- Passes the movement of two swinging levers to a fixed switch while it turns with a motor shaft.
- Datum: the stop face at the front end of its travel. It slides 6 mm back from there, on a tube 25 mm across at the stop face that narrows toward the rear by 0.5° a side.
- Four lever noses, two on each side, have a 2.5 mm radius. At rest they stand 15.5 mm behind the datum and 7 mm off the centre line; they move in to 4.3 mm. The levers' cheeks are 31 mm apart inside and 1.9 mm thick.
- At rest its rear face lies 20.5 mm behind the datum. It presses two fixed 5 mm buttons, 24 mm from the axis, with 0.75 N each, at up to 900 rpm.
- The switch behind the buttons is live.
- 20,000 a year.

The sleeve turns and the buttons stand still, so the rear end is a full flange: 53 mm across, just covering the buttons, and 2.5 mm thick. At 900 rpm they rub at 2.3 m/s, but only while the motor starts or coasts down. I mould it in flame-retardant PBT with glass, which also insulates the levers from the live switch.

The bore has the same half-degree taper as the tube. The play is 0.15 mm a side at the stop and 0.2 mm at rest. A straight bore would grow looser toward one end.

Each side has a notch for two noses, between the flange and an ear about 2 mm thick. It is 5.3 mm wide for 5 mm noses, so the levers can push and pull with 0.3 mm of lost motion. The notch floors are flat and 30.4 mm apart. Between cheeks 31 mm apart they make the sleeve turn with the levers. Two slides form the notches, and everything else draws along the axis.

The model, in CadQuery:

```python
"""Sleeve, drawn at rest. Z points to the rear, and Z = 0 lies 7 mm behind the stop face."""

from math import radians, tan
import cadquery as cq

FORK_R = 24
FORK_W = 5
TUBE_R = 12.5
TRAVEL = 6
GUIDE_DRAFT, GUIDE_PLAY = tan(radians(0.5)), 0.15
NOSE_Y = 7
NOSE_AFT = 8.5
NOSE_R = 2.5
LEVER_T = 1.9
CHEEK_X = 15.5
FLANGE_R, FLANGE_T, SLEEVE_FRONT = FORK_R + FORK_W / 2, 2.5, -1
NOTCH = (NOSE_AFT - NOSE_R - 0.3, NOSE_AFT + NOSE_R)
PLATE_AFT = SLEEVE_FRONT - TRAVEL


def turned(*corners):
    """Revolves corners (radius, z) about Z."""
    return cq.Workplane("XZ").polyline(corners).close().revolve(360, (0, 0, 0), (0, 1, 0))


def guide(z):
    """The radius of the drafted tube that the sleeve slides on."""
    return TUBE_R - (z - PLATE_AFT) * GUIDE_DRAFT


end = NOTCH[1] + FLANGE_T
sleeve = turned((0, SLEEVE_FRONT), (TUBE_R + 2.2, SLEEVE_FRONT), (TUBE_R + 2.4, NOTCH[1]), (FLANGE_R - 0.04, NOTCH[1] + 0.15), (FLANGE_R, end), (0, end))

# Each side has a notch for two lever noses; its flat floor keys the sleeve between their cheeks.
floor, ear = CHEEK_X - 0.3, CHEEK_X + LEVER_T + 1.5
side = (
    cq.Workplane("XZ")
    .polyline([(9, NOTCH[0] - 2.2), (ear, NOTCH[0] - 2), (ear, NOTCH[0] - 0.1), (floor, NOTCH[0]), (floor, end - 1), (9, end - 1)])
    .close()
    .extrude(9, both=True)
    .intersect(
        cq.Workplane("XY")
        .polyline([(9, -NOSE_Y - 1.2), (ear, -NOSE_Y - 1), (ear, NOSE_Y + 1), (9, NOSE_Y + 1.2)])
        .close()
        .extrude(end)
    )
)
bore = turned((0, SLEEVE_FRONT), *[(guide(z - TRAVEL) + GUIDE_PLAY, z) for z in (SLEEVE_FRONT, end)], (0, end))

result = sleeve.union(side).union(side.mirror("YZ")).cut(bore)
```
